A simulator's mirror is a film drawn to a sphere by suction. This part closes the top of the suction chamber in one 30° bay and holds the film's upper edge.

Radii are from the display's upright axis, heights from the hall floor.

- Film: polyester 0.025 thick, on a sphere of radius 2,900 about height 5,000. It ends at 4,510, where a hem 40 wide is taped down, lying flat and outward.
- Ribs 10 thick stand on both edges of the bay; their front edges lie at radius 2,912.
- Strips 60 wide on the ribs' backs begin at radius 3,034.
- The outer shell's inside lies at radius 3,038 and is sealed to this part with elastic polyurethane.
- The next bay's part must meet it in front of each rib, airtight.
- The film pulls 0.9 N per mm of edge, 2 N/mm in a fault.
- 72 a year.

The film's edge needs an accurate arc and a flat landing, which one laser-cut plate gives. I use 10 mm aluminium 5052, so that it can be welded airtight to the ribs and to its neighbours.

The plate is a 30° sector from radius 2,858 to 3,038. The inner edge is cut to the sphere's radius at the top face. Ten millimetres lower the sphere is 1.7 mm smaller, so the film leaves the top corner cleanly and does not rub below it. But the film turns through 80° over that corner under tension, and a square laser-cut edge can cut it there. So the corner is rounded to 1 mm. Once the plates are welded together, their joints are ground flush and the whole corner is polished before the film goes on. The 40 mm hem lies on the top.

Steps at both ends clear half of each rib and half of each strip. In front of the ribs a 54 mm lip carries on to meet the next plate.

Between ribs the plate spans about 1.5 m, and the sealed shell edge is not support enough: the film pulls almost straight down, 180 mm inside that edge, and the elastic seal holds the edge only as a hinge. Alone, the plate would twist under 0.9 × 180 = 162 N mm per mm. With a torsional stiffness of 1.56 × 10⁹ N mm², its inner edge would sink by 162 × 1,500² / (8 × 1.56 × 10⁹) × 180 = 5 mm at mid-bay, and by 12 mm in a fault. So a flat bar 100 × 10 of the same aluminium, bent to radius 2,920, stands on edge under the plate from rib to rib. It is welded to both ribs, and to the plate in short runs, which warp the landing least.

The bar lies 118 mm inside the shell's edge and so carries 0.9 × 180 / 118 = 1.37 N/mm. With the plate as its flange, its bending stiffness is 1.95 × 10¹¹ N mm². Even if it only rested on the ribs, it would sink by 5 × 1.37 × 1,500⁴ / (384 × 1.95 × 10¹¹) = 0.46 mm at mid-bay. The inner edge sinks 180 / 118 times as far: 0.7 mm, and 1.6 mm in a fault. How far it gives under the film's pull is to be tested.

CAD program (CadQuery, mm):

```python
"""Upper mirror rim. The z axis is the display's upright axis; z = 0 is the plate's middle plane, 4,505 above the hall floor."""

import math
import cadquery as cq

SIDES = (-1, 1)
BOND = 0.1  # glue line
SKIN = 8
SHELL_R = 3050
SHELL_Z = 4650
GORE = 30
DISPLAY_RIB_T = 10
MIRROR_R = 2900
MIRROR_Z = 5000
MIRROR_SPAN = (2930, 4510)
MIRROR_ROOM = 55
MIRROR_RIM_T = 10
RIB_CAP_W = 60
RIB_CAP_T = 4
RIB_CAP_BOND = 0.2
FILM_CORNER = 1  # the film turns over it; polished once the plates are welded together
STIFFENER_R = 2920  # middle of the flat bar that stands on edge under the plate
STIFFENER_H = 100
STIFFENER_T = 10


def sin(degrees):
    return math.sin(math.radians(degrees))


def cos(degrees):
    return math.cos(math.radians(degrees))


def polar(radius, angle):
    return (radius * cos(angle), radius * sin(angle))


def both(*values):
    return [s * v for v in values for s in SIDES]


def plate(outline, thickness):
    """An outline made into a plate, which lies about its middle plane."""
    return outline.extrude(thickness).translate((0, 0, -thickness / 2))


def middle(span):
    return (span[0] + span[1]) / 2


def sphere_r(radius, centre, z):
    return math.sqrt(radius ** 2 - (z - centre) ** 2)


def sector(radii, angles):
    inner, outer = ([polar(r, a) for a in (angles[0], middle(angles), angles[1])] for r in radii)
    return (
        cq.Workplane("XY")
        .moveTo(*inner[0])
        .threePointArc(inner[1], inner[2])
        .lineTo(*outer[2])
        .threePointArc(outer[1], outer[0])
        .close()
    )


RIM_Z = (MIRROR_SPAN[0] + MIRROR_RIM_T / 2, MIRROR_SPAN[1] - MIRROR_RIM_T / 2)
z = RIM_Z[1]

low, high = (z + k for k in both(MIRROR_RIM_T / 2))
rib = sphere_r(MIRROR_R + MIRROR_ROOM, MIRROR_Z, low)
cap = sphere_r(SHELL_R - SKIN - RIB_CAP_BOND - RIB_CAP_T, SHELL_Z, low)

part = plate(
    sector((sphere_r(MIRROR_R, MIRROR_Z, high), sphere_r(SHELL_R - SKIN - 2 * BOND, SHELL_Z, low)), (0, GORE)),
    MIRROR_RIM_T,
)
stiffener = sector([STIFFENER_R + k for k in both(STIFFENER_T / 2)], (0, GORE))
part = part.union(stiffener.extrude(-(STIFFENER_H + MIRROR_RIM_T / 2)))  # drawn from the plate's middle plane

for angle in (0, GORE):
    for start, width in ((rib, DISPLAY_RIB_T), (cap, RIB_CAP_W + 0.4)):
        notch = cq.Workplane("XY").center(start - BOND + SHELL_R / 2, 0).rect(SHELL_R, width)
        # deep enough to end the bar at the ribs too
        part = part.cut(plate(notch, 3 * STIFFENER_H).rotate((0, 0, 0), (0, 0, 1), angle))

result = part.faces(">Z").edges("%CIRCLE").edges(cq.selectors.RadiusNthSelector(0)).fillet(FILM_CORNER)
```
